Design the hook that holds and drops a drone's parcel. It turns with a shaft of 8 mm diameter, which has a 3 mm cross hole in the hook's middle plane.

The parcel hangs on a link up to 5 mm thick, directly below the shaft axis. Worst load is 180 N straight down. A servo then swings the shaft through 100°, and the link must slide off without catching, even under load.

Measured from the shaft axis, the housing's floor lies 21 mm below. Guides stand 3.5 mm to either side of the middle plane. Rain and grit get in. One per aircraft, 200 a year.

The link must hang under the axis, so that the load makes no turning moment. That calls for a C concentric with the shaft: as it turns, its inner face slides past the link without lifting it.

The hook is milled from 7075-T6, 6 mm thick, which leaves 0.5 mm to each guide. The throat is 8 mm, for a 5 mm link. It lies between a hub of 6.5 mm radius and an arm from 14.5 to 19.5 mm, clear of the floor by 1.5 mm.

The arm bends most where it starts to widen toward the hub, about 14 mm from the load line. Its 5 × 6 section, with edges rounded 1.5 mm, has a modulus of 21 mm³: 180 × 14 / 21 = 120 MPa, plus 5 MPa of pull. The alloy yields near 500 MPa.

The round tip ends 68° past the bottom, so a 100° swing takes it 32° clear. Rounded edges keep the link from catching. A 3 mm hole through the hub takes the cross pin.

The model, in build123d:

```python
"""Cargo hook."""

import math
from build123d import *

CROSS_PIN_D = 3
HOOK_T = 6
HOOK_HUB = 6.5
HOOK_THROAT = 14.5
HOOK_R = 19.5
HOOK_EDGE = 1.5
HOOK_TIP = 150
HOOK_SHAFT_D = 8
DOWN = (Align.CENTER, Align.CENTER, Align.MAX)
sin, cos, tan = (lambda a, f=f: f(math.radians(a)) for f in (math.sin, math.cos, math.tan))


def drilled(d, depth):
    Cylinder(d / 2, depth, align=DOWN, mode=Mode.SUBTRACT)


middle, half = (HOOK_THROAT + HOOK_R) / 2, (HOOK_R - HOOK_THROAT) / 2
throat = (HOOK_HUB + HOOK_THROAT) / 2
with BuildPart() as hook:
    with BuildSketch(Plane.XY.offset(-HOOK_T / 2)) as flat:
        Circle(HOOK_R)
        Polygon((0, 0), *[(3 * HOOK_R * cos(a), 3 * HOOK_R * sin(a)) for a in (-HOOK_TIP, -90, 0, 20)], align=None, mode=Mode.INTERSECT)
        Circle(HOOK_HUB)
        SlotArc(Edge.make_circle(throat, start_angle=160, end_angle=325), HOOK_THROAT - HOOK_HUB, mode=Mode.SUBTRACT)
        with Locations((middle * cos(HOOK_TIP), -middle * sin(HOOK_TIP))):
            Circle(half)
        fillet(flat.vertices().filter_by(lambda v: v.Y > 1 and v.X > 1), 2.5)
    extrude(amount=HOOK_T)
    fillet(hook.edges().filter_by(Plane.XY), HOOK_EDGE)
    Cylinder(HOOK_SHAFT_D / 2, HOOK_T, mode=Mode.SUBTRACT)
    with Locations(Pos(0, HOOK_HUB, 0) * Rot(-90, 0, 0)):
        drilled(CROSS_PIN_D, 2 * HOOK_HUB)

result = hook.part
```
